Each conductor in a plug-in power strip must grip any of 25 pins, again and again, and join them electrically.

What it fits, from the middle of its channel:
- Channel 73.5 mm long and 6.2 mm deep, open below; 1.8 mm wide there and 1.67 mm at the roof.
- Pins, 0.64 mm square, come through the roof and reach 4.7 mm down. They stand at 2.54 mm pitch in five groups of five, with one position skipped between groups, symmetrical about the middle.
- Bared copper ends of jumper wires, 0.6 mm round, go into the same holes and reach 1.7 mm down.
- Each pin should be pressed with at least 0.5 N from both sides, also after its neighbour is pulled.
- Current: up to 0.45 A to a motor on the car's own cells, 1 A if it stalls on a bench supply.
- Classroom use, dry. 8,000 a year.

Every pin needs its own spring, and all of them must be one conductor. A comb blanked from strip and folded to a U gives both: pairs of fingers above, a continuous foot below. There are 29 pairs at an even 2.54 mm pitch, and 25 of them lie under holes.

The metal is phosphor bronze, 0.25 mm thick, nickel-plated. Slits 0.6 mm wide and 5.1 mm deep leave fingers 1.94 mm wide, so pulling one pin does not slacken the next. They close to a throat of 0.3 mm and flare to 0.7 mm above it, to catch the pin.

A pin pushes each finger out by 0.17 mm, 4.5 mm above the slit's end. The foot is the same thin metal and bends too: 1.4 mm of it from the slit's end round to the middle of the U, on a lever of about 5.1 mm, and 2.54 mm wide for each finger when the neighbouring holes are filled. The force is 110,000 x 0.17 / (4.5³ / (3 x 0.0025) + 5.1² x 1.4 / 0.0033) = 0.8 N. The stress at the slit's end is 0.8 x 4.5 / 0.02 = 180 MPa, which spring-hard bronze takes without setting.

Metal 0.2 mm thick would have only (0.2 / 0.25)³ = 0.51 of that stiffness and press a pin with 0.4 N, which misses the 0.5 N by 0.1 N. A jumper's wire is pressed with 0.7 N. A pin opens the fingers to 1.6 mm, inside the channel's 1.67 mm. A lone pin is pressed harder, as the foot beside it helps, but even on a rigid foot the stress would be only 1.6 x 4.5 / 0.02 = 360 MPa, which the same bronze takes.

The uncut foot has about 0.7 mm² of metal, ample for 1 A.

The model, in FreeCAD:

```python
"""Strip rail."""

import math

import FreeCAD as App
import Part
from FreeCAD import Vector

PITCH = 2.54  # of headers and of the power strip
STRIP_H = 7.5
STRIP_ROOF = 1.3
STRIP_GROUPS = 5
GROUP_HOLES = 5
CHANNEL_W, RAIL_T, RAIL_BEND, RAIL_FOOT, RAIL_SLIT, RAIL_SLIT_DEPTH = 1.8, 0.25, 0.4, 1.55, 0.6, 5.1  # a pin opens the fingers to 1.6, where the channel is 1.67 wide
RAIL_GAP, RAIL_MOUTH, RAIL_FLARE = 0.3, 0.7, 0.6  # the fingers' throat, which presses a pin with 0.8 N, and their lead-in
RAIL_FINGERS = STRIP_GROUPS * (GROUP_HOLES + 1) - 1
RAIL_L = RAIL_FINGERS * PITCH - RAIL_SLIT
RAIL_H = STRIP_H - STRIP_ROOF - 0.1


def rail_corners():
    """Corners of the middle line of a rail's section, from the foot up one finger."""
    return [(RAIL_FOOT / 2, RAIL_T / 2), ((RAIL_GAP + RAIL_T) / 2, RAIL_H - RAIL_FLARE), ((RAIL_MOUTH + RAIL_T) / 2, RAIL_H)]


def fillet_polyline(points, radius):
    """Open wire through the points, with its inner corners rounded."""
    edges = []
    start = points[0]
    for before, corner, after in zip(points, points[1:], points[2:]):
        a = (before - corner).normalize()
        b = (after - corner).normalize()
        half = a.getAngle(b) / 2
        reach = radius / math.tan(half)
        middle = corner + (a + b).normalize() * (radius / math.sin(half) - radius)
        edges.append(Part.LineSegment(start, corner + a * reach).toShape())
        edges.append(Part.Arc(corner + a * reach, middle, corner + b * reach).toShape())
        start = corner + b * reach
    edges.append(Part.LineSegment(start, points[-1]).toShape())
    return Part.Wire(edges)


def make_strip_rail():  # a U of spring fingers, one pair under each hole
    corners = [(-y, z) for y, z in reversed(rail_corners())] + rail_corners()
    line = fillet_polyline([Vector(-RAIL_L / 2, y, z) for y, z in corners], RAIL_BEND + RAIL_T / 2)
    outline = line.makeOffset2D(RAIL_T / 2)  # closed around the line, with round ends
    rail = Part.Face(outline.Wires[0]).extrude(Vector(RAIL_L, 0, 0))

    # the round ends are cut flat at the top
    rail = rail.cut(Part.makeBox(RAIL_L + 2, 2 * CHANNEL_W, 1, Vector(-RAIL_L / 2 - 1, -CHANNEL_W, RAIL_H)))

    slits = []
    for i in range(RAIL_FINGERS - 1):
        x = (i - (RAIL_FINGERS - 2) / 2) * PITCH
        slits.append(Part.makeBox(RAIL_SLIT, 2 * CHANNEL_W, RAIL_SLIT_DEPTH, Vector(x - RAIL_SLIT / 2, -CHANNEL_W, RAIL_H - RAIL_SLIT_DEPTH)))
    return rail.cut(slits).removeSplitter()


result = make_strip_rail()
Part.show(result)
```
